A cable plug's lower half is open on top and needs a lid that completes the screen and clamps what lies inside. Heights are from the plug's underside, depths from the switch panel. The halves meet at height 8. On one side the lower half has a block, 24 deep, that rises to 20.8 and holds a thumbscrew at height 17.5. It reaches out to 29.5 mm off the middle; its inner face leans from 18.6 at the seam to 19.3 at the top. On the other side a low block, from 20 to 29.5 mm off the middle and as deep, ends at the seam and holds a second thumbscrew at height 4.5. Both thumbscrews lie 25.5 mm off the middle.
Inside lie a ferrule whose top is at 11.1, between depths 39 and 48, and behind it a boot flange 15 wide with its top at 11.7. At the front lies a nose 31.6 wide with its top at 7.2; its flange ends at depth 7.5, and a board 30 wide runs from there to 20. A conductive gasket round the nose, at depths 4.1 to 5.1, must be squeezed from 1.05 to 0.8 mm, and one round the ferrule, at 39.2 to 41.2, from 0.95 to 0.7 mm. M2.5 countersunk screws sit 20 mm either side at depth 10.5, the one away from the tall block entering from below, and 12 mm either side at depth 44.5.
The plug is clamped to the panel and must not rock under 3.9 N m. A marking on the panel, 20 mm wide and centred, between heights 13 and 18, must stay readable. Yearly need: 100,000.

Rocking is resisted by how far apart the plug's edges touch the panel, so the front rises as a frame to height 22 across the body and joins the tall block's lid. A window of 30.8 x 9 mm in it shows the marking. Raked gussets brace the frame from behind.

The part is a zinc die casting, plated with copper and nickel. It is pulled upward, with one slide for the window and for the front, which has to be square to sit flat on the panel.

Over the ferrule and boot a hump rises to 13 mm. Its roof is 1.2 mm thick, less 0.3 mm at the grip grooves, and clears the boot's flange by 0.1 mm. Cross walls, a gasket seat and a key under the hump complete those in the lower half.

A lip 0.7 mm deep drops inside the seam, so the joint is lapped round the board and the cover finds its place. Small tabs close the two thumbscrews' notches from above. One boss is tapped for the screw from below; the other three holes are countersunk.

CAD program (build123d, mm):

```python
"""Cover."""

from functools import cache
from math import radians, tan
from build123d import *

END_X, BODY_X, REAR_X = 29.5, 20, 10  # half widths: over the screw blocks, the body, the cable exit
FACE_Y, BLOCK_Y, REAR_Y = 3, 24, 53  # recessed face, rear of the screw blocks, cable exit
SEAM_Z, LID_Z, DECK_Z, HUMP_Z = 8, 9, 9.5, 13
TOWER_X, TOWER_Z = 18.2, 13  # inner face of the raised block, and its rise over the low one
FLOOR, WALL, SIDE, RIB, RAMP_L = 1.2, 1.7, 1.4, 1.4, 4
SEAT_Y = 24.2
THRUST_WALL = 3
LEDGE_X, LEDGE_R = 17.2, 4  # the cover's riser seats on this ledge, so that the seam runs unbroken round the board
LAP_W, LAP_H = 0.9, 0.7  # the cover's lip, which laps the seam from inside
BLEND = 1
CORNER = 0.6
EDGE = 0.4
ROOT = 0.35
DRAFT_OUT, DRAFT_IN, DRAFT_SHUT = 1, 2, 3  # the last where the die's halves shut on each other
PLAY, FLOAT = 0.1, 0.2  # room a side: PLAY round what is held fast, FLOAT round the thumbscrews and between the castings
RISER_X, BULGE_R, GUSSET = 16.8, 4.2, 4
FRAME_X, FRAME_DEPTH, POST_DEPTH, POST_RAKE = 15, 3.5, 8, 1
WINDOW_X, WINDOW_Z, WINDOW_R = (-18.3, 12.5), (11, 20), 1.2
HUMP_Y, HUMP_SLOPE, HUMP_EDGE = 32, 10, 0.8
GRIPS, GRIP_Y, GRIP_PITCH, GRIP_SIZE, GRIP_DEPTH = 3, 44.5, 3.6, (16, 1.5), 0.3
SCREW_D = 2.5
SCREW_HEAD_D = 4.7
SCREW_HEAD_H = 1.5
SCREW_SUNK, SCREW_SEAT, CLEAR_D, TAP_DRILL = 0.05, 2, 2.9, 2.05
TAP_DEPTH, DRILL_DEPTH = 4.8, 5.5
FRONT_SCREW_Y, EAR_X, EAR_Y, EAR_R, BOSS_R = 10.5, 12, 44.5, 3.5, 2.5
JACK_X = 25.5
JACK_Z = 4.5
JACK_D = 2.8
JOURNAL_D = 3.8
NOSE_Z = 4.6
NOSE_W = 31.6
NOSE_H = 5.2
FLANGE_Y = 5.6
BACK_Y = 7.5
ARM_X = (14, 15.9)
CABLE_D, CABLE_Z = 8.5, 6.5
FERRULE_Y, BRAID_CRIMP, JACKET_CRIMP = 39, (9.2, 8.4, 5), (8.9, 8.1, 4)  # each crimp: across flats, bore, length
RING_D = 8
POCKET_X, SADDLE_X, SADDLE_Y = 14.2, 7.6, 41.8  # the wall before the ferrule, and its gasket's seat
BOOT_NECK_D, BOOT_FLANGE = 10.2, (15, 10.4, 1.8)
GROOVE_Y = 4
TOP_Z = TOWER_Z + LID_Z
TOWER_SEAM = TOWER_Z + SEAM_Z
TOWER_LEAN = TOWER_Z * tan(radians(DRAFT_OUT))
FRAME_LEAN = (TOP_Z - SEAM_Z) * tan(radians(DRAFT_OUT))
FERRULE_AF, FERRULE_L = BRAID_CRIMP[0], BRAID_CRIMP[2] + JACKET_CRIMP[2]
POCKET_Y, BULKHEAD_Y = FERRULE_Y - FLOAT, FERRULE_Y + FERRULE_L
FERRULE_LOW, FERRULE_HIGH = CABLE_Z - FERRULE_AF / 2, CABLE_Z + FERRULE_AF / 2
FERRULE_GAP = FERRULE_LOW - FLOOR
ROOM_Y = (FLANGE_Y - PLAY, SEAT_Y - THRUST_WALL)  # inside the screw blocks
EARS = [(-EAR_X, EAR_Y), (EAR_X, EAR_Y)]
LOW_SCREW, HIGH_SCREW = (-BODY_X, FRONT_SCREW_Y), (BODY_X, FRONT_SCREW_Y)
LOW_JACK, HIGH_JACK = (-JACK_X, JACK_Z), (JACK_X, JACK_Z + TOWER_Z)


def across(y):
    """The plane square to the cable at y; its normal points to the mating face."""
    return Plane.XZ.offset(-y)


def patch(x0, x1, y0, y1, radius=0):
    """A rectangle between two x and two y."""
    with BuildSketch() as shape:
        with Locations(((x0 + x1) / 2, (y0 + y1) / 2)):
            Rectangle(abs(x1 - x0), abs(y1 - y0))
        if radius:
            fillet(shape.vertices(), radius)
    return shape.sketch


def disc(at, radius):
    with BuildSketch() as shape:
        with Locations(at):
            Circle(radius)
    return shape.sketch


def drafted(profile, z0, z1, angle):
    """The profile at z0, drawn to z1. It narrows on the way by angle, or widens if that is negative."""
    with BuildPart() as prism:
        with BuildSketch(Plane.XY.offset(z0)):
            add(profile)
        extrude(amount=z1 - z0)
        draft(prism.faces() - prism.faces().filter_by(Plane.XY), Plane.XY.offset(z0), angle if z1 > z0 else -angle)
    return prism.part


def pocket(profile, z0, z1, angle):
    """A drafted hollow whose floor, at its narrow end, has round corners."""
    hollow = drafted(profile, z0, z1, angle)
    with BuildPart() as cut:
        add(hollow)
        fillet(cut.faces().filter_by(Plane.XY).sort_by(SortBy.AREA)[0].edges(), ROOT)
    return cut.part


def plan(front, inset=0):
    """The flat body seen from above, with the low screw block."""
    with BuildSketch() as shape:
        Polygon((-END_X, front), (BODY_X, front), (BODY_X, BLOCK_Y), (REAR_X, REAR_Y), (-REAR_X, REAR_Y),
                (-BODY_X, BLOCK_Y), (-END_X, BLOCK_Y), align=None)
        if inset:
            offset(amount=-inset, kind=Kind.INTERSECTION)
    return shape.sketch


def outline():
    """The plan with its two screw ears and round corners."""
    with BuildSketch() as shape:
        add(plan(0))
        with Locations(*EARS):
            Circle(EAR_R)
        fillet(shape.vertices().filter_by_position(Axis.Y, BLOCK_Y + 1, REAR_Y - 1), 3 * CORNER)
        fillet([v for v in shape.vertices() if v.Y > REAR_Y - 0.01 or v.X < 0 and abs(v.Y - BLOCK_Y) < 0.01], CORNER)
    return shape.sketch


def cross_wall(half, z):
    """The wall before the ferrule, from the floor or roof at z to the seam, with round roots."""
    lean = abs(SEAM_Z - z) * tan(radians(DRAFT_IN))
    with BuildPart() as wall:
        with BuildSketch(Plane.YZ) as section:
            Polygon((POCKET_Y - RIB, z), (POCKET_Y, z), (POCKET_Y - lean, SEAM_Z), (POCKET_Y - RIB + lean, SEAM_Z), align=None)
            add(patch(POCKET_Y - RIB - EDGE, POCKET_Y + EDGE, z, z + (PLAY if z > SEAM_Z else -PLAY)))
            fillet(section.vertices().filter_by_position(Axis.X, POCKET_Y - RIB - PLAY, POCKET_Y + PLAY).filter_by_position(Axis.Y, z - PLAY, z + PLAY), ROOT)
        extrude(amount=half, both=True)
    return wall.part


def saddle(z):
    """The seat of the ferrule's gasket, from the floor or roof at z to the seam."""
    with BuildPart() as seat:
        add(drafted(patch(-SADDLE_X, SADDLE_X, POCKET_Y - RIB / 2, SADDLE_Y), z, SEAM_Z, DRAFT_IN))
        with BuildSketch(across(SADDLE_Y)):
            with Locations((0, CABLE_Z)):
                corner = RegularPolygon(FERRULE_AF / 2 + FERRULE_GAP, 6, major_radius=False).radius
        extrude(amount=SADDLE_Y, mode=Mode.SUBTRACT)
        if z < CABLE_Z:  # open above the hexagon's corners
            add(drafted(patch(-corner, corner, 0, REAR_Y), CABLE_Z, SEAM_Z, -DRAFT_IN), mode=Mode.SUBTRACT)
    return seat.part


def countersink(at, z, way):
    """The seat of a shell screw that enters at height z and points along way (1 up, -1 down)."""
    rim = SCREW_SUNK + SCREW_HEAD_H - (SCREW_HEAD_D - SCREW_D) / 2
    top = SCREW_HEAD_D / 2 + rim
    with BuildPart() as cut:
        with BuildSketch(Plane((*at, z), x_dir=(1, 0, 0), z_dir=(0, -way, 0))):
            Polygon((0, 0), (top, 0), (CLEAR_D / 2, top - CLEAR_D / 2), (CLEAR_D / 2, SCREW_SEAT), (0, SCREW_SEAT), align=None)
        revolve(axis=Axis((*at, 0), (0, 0, 1)))
    return cut.part


def blind_thread(at, z, way):
    """A tapped hole with the drill's run-out and point."""
    with BuildPart() as cut:
        with BuildSketch(Plane((*at, z), x_dir=(1, 0, 0), z_dir=(0, -way, 0))):
            Polygon((0, 0), (SCREW_D / 2, 0), (SCREW_D / 2, TAP_DEPTH), (TAP_DRILL / 2, TAP_DEPTH), (TAP_DRILL / 2, DRILL_DEPTH),
                    (0, DRILL_DEPTH + 0.3 * TAP_DRILL), align=None)
        revolve(axis=Axis((*at, 0), (0, 0, 1)))
    return cut.part


def tower_room():
    """The room that the base's raised block takes under the cover."""
    x = TOWER_X + TOWER_SEAM * tan(radians(DRAFT_SHUT)) - FLOAT
    with BuildSketch() as shape:
        add(patch(x, END_X + 2, -2, BLOCK_Y - TOWER_LEAN + FLOAT))
        add(patch(FRAME_X, x, -2, FACE_Y - EDGE))
        add(disc(HIGH_SCREW, BOSS_R + PLAY))
    return drafted(shape.sketch, TOWER_SEAM, SEAM_Z, -DRAFT_SHUT)


def chamber():
    """The floor of the room inside the base."""
    with BuildSketch() as room:
        add(plan(ROOM_Y[0] - WALL, WALL))
        add(patch(-END_X, -BODY_X + WALL, 0, BLOCK_Y), mode=Mode.SUBTRACT)
        add(patch(SIDE - END_X, 0, *ROOM_Y))
        add(patch(LEDGE_X, END_X, 0, REAR_Y), mode=Mode.SUBTRACT)
        add(disc(HIGH_SCREW, LEDGE_R), mode=Mode.SUBTRACT)
        with Locations(*EARS):
            Circle(BOSS_R + EDGE, mode=Mode.SUBTRACT)
        fillet(room.vertices(), CORNER)
    return room.sketch


def window():
    """The opening in the cover's frame, with draft toward the mating face."""
    with BuildPart() as cut:
        with BuildSketch(across(FRAME_DEPTH)):
            add(patch(*WINDOW_X, *WINDOW_Z, WINDOW_R))
        extrude(amount=FRAME_DEPTH)
        draft(cut.faces() - cut.faces().filter_by(Plane.XZ), across(0), -DRAFT_IN)
    return cut.part


@cache
def make_cover():
    ear_z = SEAM_Z + SCREW_SEAT
    with BuildSketch() as deck:
        add(outline())
        add(patch(-END_X - 1, -BODY_X, -1, REAR_Y), mode=Mode.SUBTRACT)
    with BuildSketch() as hump_plan:
        add(plan(0, EDGE))
        add(patch(-END_X, END_X, 0, HUMP_Y), mode=Mode.SUBTRACT)
    with BuildPart() as hump:
        add(drafted(hump_plan.sketch, LID_Z, HUMP_Z, HUMP_SLOPE))
        chamfer(hump.edges().group_by(Axis.Z)[-1], HUMP_EDGE)
        with BuildSketch(Plane.XY.offset(HUMP_Z)):
            with Locations((0, GRIP_Y)), GridLocations(0, GRIP_PITCH, 1, GRIPS):
                SlotOverall(*GRIP_SIZE)
        extrude(amount=-GRIP_DEPTH, mode=Mode.SUBTRACT)
    with BuildSketch() as hollow:
        add(plan(0, WALL))
        add(patch(-END_X, END_X, 0, HUMP_Y + WALL), mode=Mode.SUBTRACT)
        with Locations(*EARS):
            Circle(EAR_R + EDGE, mode=Mode.SUBTRACT)
        fillet(hollow.vertices(), 2 * CORNER)
    with BuildSketch() as lap:  # a lip along the board's room, and a pad over the low thumbscrew
        add(offset(chamber(), (SEAM_Z - FLOOR) * tan(radians(DRAFT_IN)) - PLAY, mode=Mode.PRIVATE))
        add(offset(chamber(), -LAP_W, mode=Mode.PRIVATE) & patch(-LEDGE_X, END_X, 0, REAR_Y), mode=Mode.SUBTRACT)
        add(patch(-LEDGE_X, END_X, 0, BACK_Y + FLOAT), mode=Mode.SUBTRACT)
        add(patch(-END_X, END_X, HUMP_Y + RIB, REAR_Y), mode=Mode.SUBTRACT)
    with BuildPart() as cover:
        add(drafted(outline(), SEAM_Z, LID_Z, DRAFT_OUT))
        add(drafted(deck.sketch, SEAM_Z, DECK_Z, DRAFT_OUT))
        add(hump.part)
        fillet(cover.edges().filter_by(Axis.X).filter_by_position(Axis.Z, DECK_Z - PLAY, DECK_Z + PLAY).sort_by(Axis.Y)[1], ROOT)
        for ear in EARS:
            add(drafted(disc(ear, EAR_R - PLAY), SEAM_Z, ear_z, DRAFT_OUT))
            add(drafted(disc(ear, EAR_R - CORNER), ear_z, HUMP_Z, -DRAFT_IN), mode=Mode.SUBTRACT)
        # Window frame, riser and the raised block's lid
        with BuildSketch(mode=Mode.PRIVATE) as upright:
            add(patch(-BODY_X, RISER_X, -1, FRAME_DEPTH))
            add(patch(WINDOW_X[1] + EDGE, RISER_X, -1, FACE_Y + WALL))
            add(patch(RISER_X, END_X, -1, BLOCK_Y))
            add(disc(HIGH_SCREW, BULGE_R))
        add(drafted(upright.sketch, SEAM_Z, TOP_Z, DRAFT_OUT))
        split(bisect_by=across(0), keep=Keep.BOTTOM)  # the front bears on the panel, so it is square; the window's slide forms it
        for x, y, reach in ((-BODY_X, POST_DEPTH, POST_RAKE), (RISER_X, BLOCK_Y + GUSSET, GUSSET)):  # raked gussets
            with BuildSketch(Plane.XY.offset(SEAM_Z)):
                add(patch(x, x + WALL, y - reach - GUSSET, y))
            with BuildSketch(Plane.XY.offset(TOP_Z)):
                add(patch(x + FRAME_LEAN, x + WALL - FRAME_LEAN, y - reach - GUSSET, y - reach))
            loft(ruled=True)
        roots = cover.edges().filter_by_position(Axis.Z, DECK_Z - PLAY, DECK_Z + PLAY).filter_by_position(Axis.Y, EDGE, BLOCK_Y)
        fillet(roots.filter_by_position(Axis.X, WALL - BODY_X - PLAY, RISER_X + PLAY), ROOT)
        post_x = FRAME_LEAN - BODY_X
        with BuildSketch(across(POST_DEPTH)):  # the frame's round corner
            add(patch(-BODY_X, post_x + BLEND, TOP_Z - BLEND, TOP_Z))
            add(disc((post_x + BLEND, TOP_Z - BLEND), BLEND), mode=Mode.SUBTRACT)
        extrude(amount=POST_DEPTH, mode=Mode.SUBTRACT)
        with BuildSketch(across(POST_DEPTH - EDGE)):  # and its blend into the low lid
            add(patch(-BODY_X - BLEND, EDGE - BODY_X, LID_Z, LID_Z + BLEND))
            add(disc((-BODY_X - BLEND + PLAY, LID_Z + BLEND), BLEND), mode=Mode.SUBTRACT)
        extrude(amount=POST_DEPTH - EDGE)
        add(tower_room(), mode=Mode.SUBTRACT)
        add(window(), mode=Mode.SUBTRACT)
        # Under the hump: the ferrule's walls, seat and key, the room for the boot's flange, and the arches
        roof = HUMP_Z - FLOOR
        add(pocket(hollow.sketch, SEAM_Z, roof, HUMP_SLOPE), mode=Mode.SUBTRACT)
        with BuildSketch(Plane.YZ):  # a ramp over the fanning pairs
            Polygon((HUMP_Y - RAMP_L / 2, SEAM_Z), (HUMP_Y + RAMP_L / 2, SEAM_Z), (HUMP_Y + RAMP_L / 2, SEAM_Z + FLOOR), align=None)
        extrude(amount=BOOT_FLANGE[0] / 2, both=True, mode=Mode.SUBTRACT)
        add(drafted(patch(-BOOT_FLANGE[0] / 2 - EDGE, BOOT_FLANGE[0] / 2 + EDGE, BULKHEAD_Y, REAR_Y - WALL + FLOAT, CORNER),
                    SEAM_Z, roof, DRAFT_IN), mode=Mode.SUBTRACT)
        add(cross_wall(POCKET_X - CORNER, roof))
        add(saddle(roof))
        add(drafted(patch(-FERRULE_AF / 4, FERRULE_AF / 4, SADDLE_Y, BULKHEAD_Y + EDGE), roof, FERRULE_HIGH + PLAY, DRAFT_IN))
        add(drafted(patch(-REAR_X, REAR_X, BULKHEAD_Y, BULKHEAD_Y + RIB), roof, SEAM_Z, DRAFT_IN))
        for d, y0, y1 in ((RING_D, POCKET_Y - RIB, POCKET_Y), (CABLE_D + PLAY, BULKHEAD_Y, BULKHEAD_Y + RIB), (BOOT_NECK_D, BULKHEAD_Y + RIB, REAR_Y)):
            with BuildSketch(across(y1)):
                add(disc((0, CABLE_Z), d / 2))
            extrude(amount=y1 - y0, mode=Mode.SUBTRACT)
        # The lips that locate the cover, and the tabs that close the base's notches
        for lip in lap.faces():
            add(drafted(lip, SEAM_Z, SEAM_Z - LAP_H, DRAFT_IN))
        add(drafted(patch(TOWER_X + THRUST_WALL, END_X - SIDE, *ROOM_Y, CORNER), TOWER_SEAM, TOWER_SEAM - LAP_H, DRAFT_IN))
        for (x, z), shift in ((LOW_JACK, 0), (HIGH_JACK, TOWER_LEAN)):
            seam, front, rear = z - JACK_Z + SEAM_Z, FACE_Y + EDGE + 2 * shift, BLOCK_Y - EDGE
            for d, y in ((JACK_D, (front, ROOM_Y[0] - PLAY)), (JOURNAL_D, (ROOM_Y[1] + EDGE, rear))):
                add(drafted(patch(x - d / 2, x + d / 2, *y), seam, z + d / 2 + FLOAT, DRAFT_IN))
                add(drafted(patch(x - d / 2, x + d / 2, sum(y) / 2, FRONT_SCREW_Y), seam, seam - LAP_H, DRAFT_IN))
        add(drafted(patch(-NOSE_W / 2, NOSE_W / 2, FACE_Y + FLOAT, GROOVE_Y), SEAM_Z, NOSE_Z + NOSE_H / 2 + PLAY, DRAFT_IN))
        add(drafted(patch(-ARM_X[0], ARM_X[0], BACK_Y + PLAY, BACK_Y + PLAY + RIB), SEAM_Z, SEAM_Z - RIB, DRAFT_IN))
        # Screw bosses and holes
        add(drafted(disc(LOW_SCREW, BOSS_R), SCREW_SEAT, SEAM_Z, -DRAFT_IN))
        add(drafted(disc(HIGH_SCREW, BOSS_R + EDGE), TOP_Z - SCREW_SEAT, TOWER_SEAM, -DRAFT_IN))
        add(blind_thread(LOW_SCREW, SCREW_SEAT, 1), mode=Mode.SUBTRACT)
        add(countersink(HIGH_SCREW, TOP_Z, -1), mode=Mode.SUBTRACT)
        for ear in EARS:
            add(countersink(ear, ear_z, -1), mode=Mode.SUBTRACT)
    return cover.part


result = make_cover()
```
